- One of two walls of a sealed wheel drive. It carries one end of the axle and one arm hinge. 120 a year.
- Datum: axle centre, x outward, z up.
- Bearing 28 × 8 mm at the datum; it must float along the axle. Outside it sits a 24 × 4 mm lip seal.
- Deck above at z 61.5, held by M5 screws at x ±22.
- 5.8 mm hinge pin, in a 6 mm hole, at (52.9, 25.5), locked by an M5 screw from below; pull 550 N.
- Cross member, centred at z 56.75: M4 screws at x -30 and 12, 4 mm dowels at -42 and -10.
- A 1.5 mm sheet cover meets the inner face along (-64, 61), (-64, 20), (-13, -31), (13, -31), (31, -13), (31, 61), and its edge reaches 1 mm past that face. It must seal.
- The wheel turns 15.3 mm outside the inner face, with up to 600 N on it.
- Pipe of 610 mm radius, centred at (-175, -636). Rain, -30 to 45 °C.

The bearing stack sets the thickness: 8 mm of bearing, 0.5 mm of float and 4.2 mm for the seal make 12.7 mm, a plate size. That leaves 2.6 mm to the wheel.

I mill it from 6061, because the bearing and seal seats must be bored in line and the dowel and pin holes reamed in the same set-up. The bearing seat is 28.03 mm, so the outer ring can slide.

A groove 4 mm wide and 3 mm deep follows the sheet cover. It holds a foam strip that the cover's edge presses into. The outline runs 4 mm outside the cover, which keeps about 13 mm from the pipe.

The deck threads enter the top edge 15 mm deep, one on each side of the axle. A lug reaches out to the hinge pin. Its underside lies 18 mm below the pin's axis, which gives room for the lock screw's thread. A pocket 10 mm deep takes out weight where nothing bears.

CAD program (CadQuery, mm):

```python
"""Plain side plate."""

import math
import cadquery as cq

PIPE_R = 610
HINGE_R = 700
HINGE_FROM = 19
HINGE_X, HINGE_Z = HINGE_R * math.sin(math.radians(HINGE_FROM)), HINGE_R * math.cos(math.radians(HINGE_FROM))
GASKET_T = 3
PIN_HOLE = 6
LOCK_THREAD = 5
WHEEL_D = 100
AXLE_X = 175
BITE = 0.03
AXLE_Z = math.sqrt((PIPE_R + WHEEL_D / 2 - BITE) ** 2 - AXLE_X**2)
DRIVE_TOP = 61.5
SIDE_T = 12.7
LUG, LUG_R, LUG_UNDER, LUG_CHIN = (HINGE_X - AXLE_X, HINGE_Z - AXLE_Z), 9.5, 18, 13.5
HANDLE_STOP = (LUG[0] + 7.5, LUG[1] - 12)
HANDLE_STOP_D = 6
PAN_GROOVE, SIDE_LIP = 4, 4  # the pan's edges stand in a groove of each side plate, on a foam gasket; the plates reach so far past the pan
PAN_T = 1.52
PAN_BEND = 2
PAN_TOP = 61
PAN_LINE = [(-64, PAN_TOP), (-64, 20), (-13, -31), (13, -31), (31, -13), (31, PAN_TOP)]  # outside of the pan
MEMBER_T = 9.5
MEMBER_Z = DRIVE_TOP - MEMBER_T / 2
MEMBER_SCREWS = (-30, 12)
MEMBER_DOWELS = (-42, -10)
DECK_SCREWS = (-22, 22)
BEARING_W = 8
BEARING_FLOAT = 0.5
FLOATING_SEAT = 28.03
DOWEL_SEAT = 3.98
SEAL_D = 24
COARSE = {3: 0.5, 4: 0.7, 5: 0.8, 6: 1, 10: 1.5}
CLEARANCE = {3: 3.4, 4: 4.5, 5: 5.5, 6: 6.6}
POINT = 0.3  # height of a drill's point over its diameter


def outline(corners):
    """A polygon; a corner (x, y, r) is rounded."""
    points = [c[:2] for c in corners]
    sketch = cq.Sketch().polygon([*points, points[0]])
    for x, y, *r in corners:
        if r:
            sketch = sketch.reset().vertices(cq.selectors.NearestToPointSelector((x, y, 0))).fillet(r[0])
    return sketch.reset()


def tapped_blind(size, depth):
    """A blind tapped hole, down along y from the origin."""
    pitch = COARSE[size]
    r, core = size / 2, round(size - pitch, 1) / 2
    drilled_depth = depth + 3 * pitch
    return (
        cq.Workplane("XY")
        .polyline([(0, 0), (r, 0), (r, -depth), (core, -depth), (core, -drilled_depth), (0, -drilled_depth - 2 * POINT * core)])
        .close()
        .revolve(360, (0, 0, 0), (0, 1, 0))
    )


def beside(line, by):
    """The line moved to its left."""
    ways = [(cq.Vector(*b) - cq.Vector(*a)).normalized() for a, b in zip(line, line[1:])]
    moved = []
    for (x, y), a, b in zip(line, [ways[0], *ways], [*ways, ways[-1]]):
        k = by / (1 + a.dot(b))
        moved.append((x - (a + b).y * k, y + (a + b).x * k))
    return moved


def rounded(line, r):
    """The line with its bends rounded."""
    return [line[0], *((*p, r) for p in line[1:-1]), line[-1]]


SIDE_POCKET_DEPTH, SIDE_LINE = 10, beside(PAN_LINE, -SIDE_LIP)


def along_pan(width):
    """A strip centred on the pan's edge, up to the top of the side plate."""
    line, more = [(PAN_LINE[0][0], DRIVE_TOP), *PAN_LINE[1:-1], (PAN_LINE[-1][0], DRIVE_TOP)], (width - PAN_T) / 2
    outside = rounded(beside(line, -more), PAN_BEND - more + width)
    inside = rounded(beside(line, width - more), PAN_BEND - more)
    return outline(outside + inside[::-1])


def make_plain_side_plate():
    """The plate lies with its x and y as the drive's x and z, its inner face at z = 0."""
    lug_x, lug_z = LUG
    profile = outline([
        (SIDE_LINE[0][0], DRIVE_TOP, 1),
        *((*p, PAN_BEND + PAN_T + SIDE_LIP) for p in SIDE_LINE[1:-1]),
        (lug_x - 7, lug_z - LUG_UNDER, 7),
        (lug_x + LUG_CHIN, lug_z - LUG_UNDER, 4),
        (lug_x + LUG_CHIN, HANDLE_STOP[1] + HANDLE_STOP_D, 8),
        (lug_x + LUG_R, lug_z + 6, 8),
        (lug_x - 13, DRIVE_TOP, 4),
    ])
    pocket = outline([(-59, 40, 7), (-59, 22, 7), (-26, -11, 7), (-13, 20, 10), (26, 20, 7), (26, 40, 7)])

    side = (
        cq.Workplane("XY")
        .placeSketch(profile)
        .extrude(SIDE_T)
        # bearing seat and seal
        .pushPoints([(0, 0)])
        .circle(FLOATING_SEAT / 2)
        .cutBlind(BEARING_W + BEARING_FLOAT)
        .pushPoints([(0, 0)])
        .circle(SEAL_D / 2)
        .cutBlind(SIDE_T + 0.5)
        .edges(cq.selectors.NearestToPointSelector((0, 0, 0)))
        .chamfer(0.4)
    )
    side = side.cut(cq.Workplane("XY").placeSketch(along_pan(PAN_GROOVE)).extrude(GASKET_T))
    side = side.cut(cq.Workplane("XY").placeSketch(pocket).extrude(SIDE_POCKET_DEPTH))

    # deck screws
    deck_hole = tapped_blind(5, 15)
    for x in DECK_SCREWS:
        side = side.cut(deck_hole.translate((x, DRIVE_TOP, SIDE_T / 2)))

    # hinge pin, member screws and member dowels
    for d, points in [
        (PIN_HOLE, [LUG]),
        (CLEARANCE[4], [(x, MEMBER_Z) for x in MEMBER_SCREWS]),
        (DOWEL_SEAT, [(x, MEMBER_Z) for x in MEMBER_DOWELS]),
    ]:
        side = side.cut(cq.Workplane("XY").pushPoints(points).circle(d / 2).extrude(SIDE_T))

    # lock screw, from under the lug into the pin hole
    lock_hole = (
        cq.Workplane("XZ", origin=(lug_x, lug_z - LUG_UNDER, SIDE_T / 2))
        .circle(LOCK_THREAD / 2)
        .extrude(-(LUG_UNDER - 1.6))
    )
    return side.cut(lock_hole)


result = make_plain_side_plate()
```
